Please design the small gear that sits on a toy robot's motor shaft. It drives an acetal gear of 24 teeth, module 1, 20° pressure angle, profile shift −0.45, tip 25.0 mm, root 20.9 mm, 3.8 mm wide. The shafts are 16 mm apart and the ratio is 3:1.

Datum is the motor's face. The shaft is a cross, 4.78 mm over arms 1.86 mm thick, and stands 8.0 mm out. The big gear's mid-plane is 4.1 mm out, and a tyre passes 9.0 mm out. The motor turns at 360 rpm and stalls at 0.06 N m. The gears run open and without grease, and a child pushes yours on by hand. We need 100,000 a year.

A 3:1 ratio at 16 mm centres means 8 teeth of module 1. So few teeth are weak at the root, so I shift the profile by +0.45, which matches the gear's −0.45 and keeps the centres. The tooth is then 1.80 mm thick at the pitch circle, against 1.47 mm unshifted.

At stall the tooth force is 0.06 / 0.004 = 15 N. Applied at the tip, over the gear's 3.8 mm width, it bends the root at about 20 MPa, which PA6 carries. PA6 also runs dry against acetal better than acetal on itself.

Tip and root are 10.6 and 6.5 mm, with 0.25 mm of clearance to the gear at both. The cross hole, 4.72 mm, is 0.06 mm tight and leaves 0.9 mm of wall under the teeth, or 0.6 mm at its lead-ins.

The pinion is 7.6 mm long, to use nearly the whole shaft for grip; it ends 1.1 mm short of the tyre. It is injection moulded, with all teeth in one mould half so that no parting line crosses them.

The part in CadQuery (millimetres):

```python
"""Pinion. Its axis is z, and its origin is in its middle, 4.1 mm out from the motor's face."""

import math
import cadquery as cq

PITCH = 8.0
PLAY = 0.2  # taken twice off the pitch, it gives the pinion's length
LEAD_IN = 0.3
CROSS_D, CROSS_ARM = 4.72, 1.8  # the cross hole grips an axle 0.06 tight
HUB_L = PITCH - PLAY
MODULE, PRESSURE_ANGLE, BACKLASH = 1.0, 20.0, 0.2
PINION_TEETH, PINION_TIP, PINION_ROOT, SHIFT = 8, 10.6, 6.5, 0.45
GEAR_HUB_L = HUB_L - PLAY


def cross(wp, across=CROSS_D, arm=CROSS_ARM):
    r, h = across / 2, arm / 2
    e = math.sqrt(r**2 - h**2)  # where an arm's side meets its round end
    return (
        wp.moveTo(e, -h)
        .threePointArc((r, 0), (e, h))
        .lineTo(h, h)
        .lineTo(h, e)
        .threePointArc((0, r), (-h, e))
        .lineTo(-h, h)
        .lineTo(-e, h)
        .threePointArc((-r, 0), (-e, -h))
        .lineTo(-h, -h)
        .lineTo(-h, -e)
        .threePointArc((0, -r), (h, -e))
        .lineTo(h, -h)
        .close()
    )


def cross_hole(length):
    """The hole that grips an axle, along z about its middle, with a lead-in at each end."""
    inner = cross(cq.Workplane("XY", origin=(0, 0, length / 2 - LEAD_IN)))
    lead_in = cross(
        inner.workplane(offset=LEAD_IN), CROSS_D + 2 * LEAD_IN, CROSS_ARM + 2 * LEAD_IN
    ).loft()
    return (
        cross(cq.Workplane("XY"))
        .extrude(length / 2 - LEAD_IN, both=True)
        .union(lead_in)
        .union(lead_in.mirror("XY"))
    )


def involute_outline(teeth, tip_d, root_d, shift, phase):
    alpha = math.radians(PRESSURE_ANGLE)
    base_r = MODULE * teeth / 2 * math.cos(alpha)
    thick = MODULE * (math.pi / 2 + 2 * shift * math.tan(alpha)) - BACKLASH / 2
    inv = lambda a: math.tan(a) - a
    half = lambda r: thick / (MODULE * teeth) + inv(alpha) - inv(math.acos(min(base_r / r, 1)))
    polar = lambda r, a: (r * math.cos(a), r * math.sin(a))
    flank = [base_r + (tip_d / 2 - base_r) * f for f in (0, 0.1, 0.3, 0.6, 1)]
    root_r, step = root_d / 2, 2 * math.pi / teeth

    wp = cq.Workplane("XY").moveTo(*polar(root_r, phase * step - half(root_r)))
    for a in ((k + phase) * step for k in range(teeth)):
        rising = [polar(r, a - half(r)) for r in flank]
        falling = [polar(r, a + half(r)) for r in reversed(flank)]
        wp = (
            wp.lineTo(*rising[0])
            .spline(rising[1:], includeCurrent=True)
            .threePointArc(polar(tip_d / 2, a), falling[0])
            .spline(falling[1:], includeCurrent=True)
            .lineTo(*polar(root_r, a + half(root_r)))
            .threePointArc(polar(root_r, a + step / 2), polar(root_r, a + step - half(root_r)))
        )
    return wp.close()


result = (
    involute_outline(PINION_TEETH, PINION_TIP, PINION_ROOT, SHIFT, 0)
    .extrude(GEAR_HUB_L / 2, both=True)
    .cut(cross_hole(GEAR_HUB_L))
)
```
